- Two feed screws drive the carriages of a catheter robot. This block holds them endways at their motor end.
- Datum: base plate surface, midway between the screws; x from the face toward the carriages.
- Screw axes: y ±32, z 14. Each runs in a pair of angular contact bearings, 17 outside and 12 long together.
- A cap with M3 screws at y ±20.5 and ±43.5, z 14, clamps the outer rings from the motor side.
- Thrust: 49 N per screw, either way, and up to 230 N for a moment when a carriage runs into its buffer.
- Base plate: 3 mm dowels at x 3, y ±43; M4 screws from below at x 7.25, y ±12.
- On the carriage side, an M6 rubber buffer at y −11, z 36 brings up to 230 N. An M8 inductive switch with two nuts sits at y 11, z 36.
- Yearly need: 10.

Endways play here would show as play at the catheter, so the bearing pair must be clamped with certainty. Each seat is 17 mm H7 and 11.5 mm deep, against 12 mm of bearing. The rings stand 0.5 mm proud, and the cap meets them before it meets the block. In front, a 3 mm lip with a 14 mm hole gives the rings a 1.5 mm shoulder. Lip and seat together set the thickness of 14.5 mm.

The block is milled from 6061, with both seats held to 0.05 mm in position. The cap's M3 threads are 6 mm deep and their core holes end short of the dowel holes that cross the block near its front.

A crest 46 mm wide and 46 mm high carries buffer and switch. A hit of 230 N at z 36 puts 230 × 36 / 7.25 / 2 = 570 N on each M4 screw. Dowels can be punched out through 2.5 mm holes from above.

CAD program (CadQuery, mm):

```python
"""Thrust block."""

import cadquery as cq

SCREW_Y, SCREW_Z = 32, 14
SCREW_SIDES = (SCREW_Y, -SCREW_Y)
FEED_BEARING = (6, 17, 6)  # bore, outside and width of one bearing
END_HALF, END_LOW, END_HIGH, END_CREST = 47, 28, 46, 23
THRUST_LIP = 3
CLAMP_GAP = 0.5
THRUST_T = THRUST_LIP + 2 * FEED_BEARING[2] - CLAMP_GAP
END_SCREW_Y, END_PIN_X, END_PIN_Y, PUNCH_D, LIP_D = 12, 3, 43, 2.5, 14
CAP_REACH = 11.5
CAP_THREAD = 6
CAP_HOLES = [(y + s * CAP_REACH, SCREW_Z) for y in SCREW_SIDES for s in (-1, 1)]
STOP_Y = 11
STOP_Z = 36
BUFFER_THREAD = 6
SENSOR_D = 8
PITCH = {3: 0.5, 4: 0.7}
LEAD_IN, SLIP = 0.3, 0.05  # chamfer; a dowel's hole over size


def tapped(places, d, depth):
    """A blind thread with its core hole three pitches deeper."""
    return places.cboreHole(d - PITCH[d], d, depth, depth + 3 * PITCH[d])


def end_block(thickness):
    """A block across the base that stands on two screws and two dowels."""
    half = [(END_HALF, 0), (END_HALF, END_LOW), (END_CREST, END_LOW), (END_CREST, END_HIGH)]
    block = (
        cq.Workplane("YZ")
        .polyline(half + [(-y, z) for y, z in reversed(half)])
        .close()
        .extrude(thickness)
        .edges("|X and (<Y or >Y)")
        .edges(">Z")
        .fillet(3)
        .edges("|X")
        .filter(lambda e: abs(e.Center().y) < END_CREST + 1)
        .fillet(6)
    )

    # from below; points are (y, x)
    below = block.copyWorkplane(cq.Workplane("YX"))
    block = tapped(below.pushPoints([(s * END_SCREW_Y, thickness / 2) for s in (-1, 1)]), 4, 11)
    pins = [(s * END_PIN_Y, END_PIN_X) for s in (-1, 1)]
    pin_d = 3 + SLIP
    block = (
        block.pushPoints(pins)
        .cskHole(pin_d, pin_d + 2 * LEAD_IN, 90, 5)
        .pushPoints(pins)
        .hole(PUNCH_D)  # a punch drives the dowel out again
    )

    return (
        block.copyWorkplane(cq.Workplane("YZ", origin=(thickness, 0, 0)))
        .pushPoints([(-STOP_Y, STOP_Z)])
        .hole(BUFFER_THREAD)
        .pushPoints([(STOP_Y, STOP_Z)])
        .hole(SENSOR_D + 0.2)
    )


screws = [(y, SCREW_Z) for y in SCREW_SIDES]
block = (
    end_block(THRUST_T)
    .pushPoints(screws)
    .hole(LIP_D)
    .pushPoints(screws)
    .cskHole(FEED_BEARING[1], FEED_BEARING[1] + 2 * LEAD_IN, 90, THRUST_T - THRUST_LIP)
)
block = tapped(block.pushPoints(CAP_HOLES), 3, CAP_THREAD)

result = block
```
